A lifting motor stands on top of an aircraft's thin tail boom. Its saddle covers the upper half of the tube; this part closes the clamp from below. The datum is the boom's axis, under the motor.
- The boom is a carbon tube, 16 mm outside with a 0.5 mm wall. A 3 mm hole in its underside lies straight below the motor.
- The saddle's flat face is 0.3 mm above the axis. It has pilot holes for 2.2 mm tapping screws, 11 mm to each side.
- The motor lifts with 13 N. It must not roll round the boom or slide along it.
- Leads run inside the boom and must not be pinched.
- It works outdoors, near a motor that vibrates.
- 3,000 a year.

Friction alone is a poor hold on a smooth, thin tube that I dare not squeeze hard. So a 2.9 mm peg in the strap enters the boom's hole and fixes both roll and position. It stands only 0.2 mm into the bore, so it can't pinch the leads.

The strap is a half ring with a 1.5 mm wall and 12 mm width. Its ears are 3.7 mm thick, so the screws bend the ring rather than the ears. Each side carries 6.5 N of lift, about 2.3 mm off the wall's middle: roughly 4 MPa on top of the screws' own pull, small for PA6-GF30.

The ears stop 0.3 mm below the axis. With the saddle's own 0.3 mm, that leaves a 0.6 mm gap, and the screws always close on the tube first. Seat, peg and screw holes all face up or down, so a plain two-part injection mould parted on the clamping face makes it.

The part in build123d (millimetres):

```python
"""Boom strap. Two screws draw it and the saddle onto the boom; its peg keeps the motor upright."""

import math
from build123d import *

DRAFT = 1  # degrees on injection mouldings
WALL = 1.5  # of injection mouldings
SIDES = (1, -1)  # right, left
MOTOR_D = 28
BOOM_D = 16
BOOM_WALL = 0.5
CLAMP_X = 11
CLAMP_GAP = 0.3
STRAP_W = 12
STRAP_EAR = 4
KEY_D = 3
TAPPING_CLEAR = 2.4
CUT, COMMON = Mode.SUBTRACT, Mode.INTERSECT
ACROSS = Plane.XZ  # across the boom; its offsets run along the boom, toward -Y


def about(middle, size):
    return middle - size / 2, middle + size / 2


def slope(degrees):
    return math.tan(math.radians(degrees))


def pad(xs, ys, zs, radius=0.0, draft=0.0, mode=Mode.ADD, on=Plane.XY):
    """A block that spans xs and ys at the first of zs, and narrows by its draft toward the second."""
    ends = []
    for z, less in zip(zs, (0, abs(zs[1] - zs[0]) * slope(draft))):
        size = abs(xs[1] - xs[0]) - 2 * less, abs(ys[1] - ys[0]) - 2 * less
        with BuildSketch(on.offset(z)) as outline:
            with Locations((sum(xs) / 2, sum(ys) / 2)):
                RectangleRounded(*size, radius - less) if radius else Rectangle(*size)
        ends.append(outline.sketch.face())
    if draft:
        loft(ends, ruled=True, mode=mode)
    else:
        extrude(ends[0], amount=zs[1] - zs[0], dir=on.z_dir, mode=mode)


def boss(places, d, zs, draft=0.0, mode=Mode.ADD, on=Plane.XY):
    """Round bosses or holes, d across at the first of zs, which narrow by their draft toward the second."""
    length, way = abs(zs[1] - zs[0]), on.z_dir * math.copysign(1, zs[1] - zs[0])
    starts = [Plane(on.from_local_coords((*place, zs[0])), on.x_dir, way) for place in places]
    add([Solid.make_cone(d / 2, d / 2 - length * slope(draft), length, start) if draft else Solid.make_cylinder(d / 2, length, start) for start in starts], mode=mode)


CLAMP_PLACES = [(side * CLAMP_X, 0) for side in SIDES]

with BuildPart() as strap:
    boss([(0, 0)], BOOM_D + 2 * WALL, about(0, 2 * STRAP_W), on=ACROSS)
    pad(about(0, 2 * MOTOR_D), about(0, 2 * STRAP_W), (0, -STRAP_EAR))
    pad(about(0, MOTOR_D), about(0, STRAP_W), (-CLAMP_GAP, -BOOM_D), 3, DRAFT, COMMON)
    boss([(0, 0)], BOOM_D, about(0, 2 * STRAP_W), mode=CUT, on=ACROSS)
    boss([(0, 0)], KEY_D - 0.1, (-BOOM_D / 2 - 0.5, -BOOM_D / 2 + BOOM_WALL + 0.2))
    boss(CLAMP_PLACES, TAPPING_CLEAR, (0, -BOOM_D), mode=CUT)

result = strap.part
```
